Two upright plates, each 9 mm thick, form a leg of a percussion robot that hangs outdoors, and this cross piece ties them together midway along. Their inner faces stand 21.8 mm either side of the centre, and each has two mortises, 9.1 wide and 10.1 high, centred 58.5 mm above and below the middle. It must keep the plates parallel and stop one from sliding up past the other when an uneven load twists the leg by up to 2 N m; twenty are needed a year, as light as is sensible.

Keeping two plates parallel and in step is a job for a shear web, and only its diagonals do much work. The piece is therefore cut like an X: full width at the mortises, drawn in to 17.5 mm at the waist, with a window above and below it to save weight.

It is routed from 9 mm plywood, which fills the mortises' width. Four tenons, 10 mm high and 9 mm long, pass through the plates and end flush, and the epoxy holds on their cut edges. Their ends are chamfered by 0.5 mm to start easily. Small reliefs at their roots let the shoulders, 43.6 mm apart, seat flat on the plates, and these set the leg's width without a jig.

Plain plywood won't last outdoors: rain soaks into its cut edges and in time parts the plies. The sheet is therefore one bonded with weatherproof phenolic glue, and all that is left bare once the tenons are glued is varnished, the cut edges and the tenons' ends twice. The varnish comes only then, as the epoxy needs bare wood.

The model, in CadQuery:

```python
"""Brace. The waisted cross piece of a leg, about its middle."""

import cadquery as cq

PLY = 9  # phenolic-bonded sheet, varnished once the tenons are glued
RELIEF_R = 1.6  # corner relief for a 3 mm cutter
LEAD_IN = 0.5
TENON = 10
LEG_IN = 21.8  # centre to a truss plate's inner face
BRACE_PITCH = 117
BRACE_WAIST, BRACE_SHOULDER, BRACE_CROWN = 17.5, 8, 3
BRACE_WINDOW = [(0, 14), (3.5, 16), (5.8, 22), (8, 32), (11, 44), (12.8, 52), (11.5, 57.5), (6.5, 60.3), (0, 61)]


def with_tenons(outline, reach, length, width, places):
    """The outline with chamfered tenons on both sides, from reach outward, relieved at their roots."""
    tenons = (
        cq.Workplane("YZ")
        .pushPoints([(0, v) for v in places])
        .box(2 * (reach + length), width, PLY)
        .edges("|X")
        .chamfer(LEAD_IN)
    )
    reliefs = (
        cq.Workplane("YZ")
        .pushPoints([(i * (reach + RELIEF_R - 0.1), v + k * width / 2) for v in places for i in (-1, 1) for k in (-1, 1)])
        .cylinder(PLY, RELIEF_R)
    )
    return outline.union(tenons).cut(reliefs)


top, neck = BRACE_PITCH / 2 + BRACE_SHOULDER, BRACE_PITCH / 2 - BRACE_SHOULDER
outline = (
    cq.Workplane("YZ")
    .moveTo(-LEG_IN, top)
    .threePointArc((0, top + BRACE_CROWN), (LEG_IN, top))
    .lineTo(LEG_IN, neck)
    .spline([(14, 27), (BRACE_WAIST / 2, 0), (14, -27), (LEG_IN, -neck)], includeCurrent=True)
    .lineTo(LEG_IN, -top)
    .threePointArc((0, -top - BRACE_CROWN), (-LEG_IN, -top))
    .lineTo(-LEG_IN, -neck)
    .spline([(-14, -27), (-BRACE_WAIST / 2, 0), (-14, 27), (-LEG_IN, neck)], includeCurrent=True)
    .close()
    .extrude(PLY / 2, both=True)
)
window = (
    cq.Workplane("YZ")
    .spline(BRACE_WINDOW + [(-y, z) for y, z in BRACE_WINDOW[-2:0:-1]], periodic=True, makeWire=True)
    .extrude(PLY / 2, both=True, clean=False)
)
blank = with_tenons(outline, LEG_IN, PLY, TENON, (-BRACE_PITCH / 2, BRACE_PITCH / 2))
brace = blank.cut(window, clean=False).cut(window.mirror("XY"), clean=False)

result = brace
```
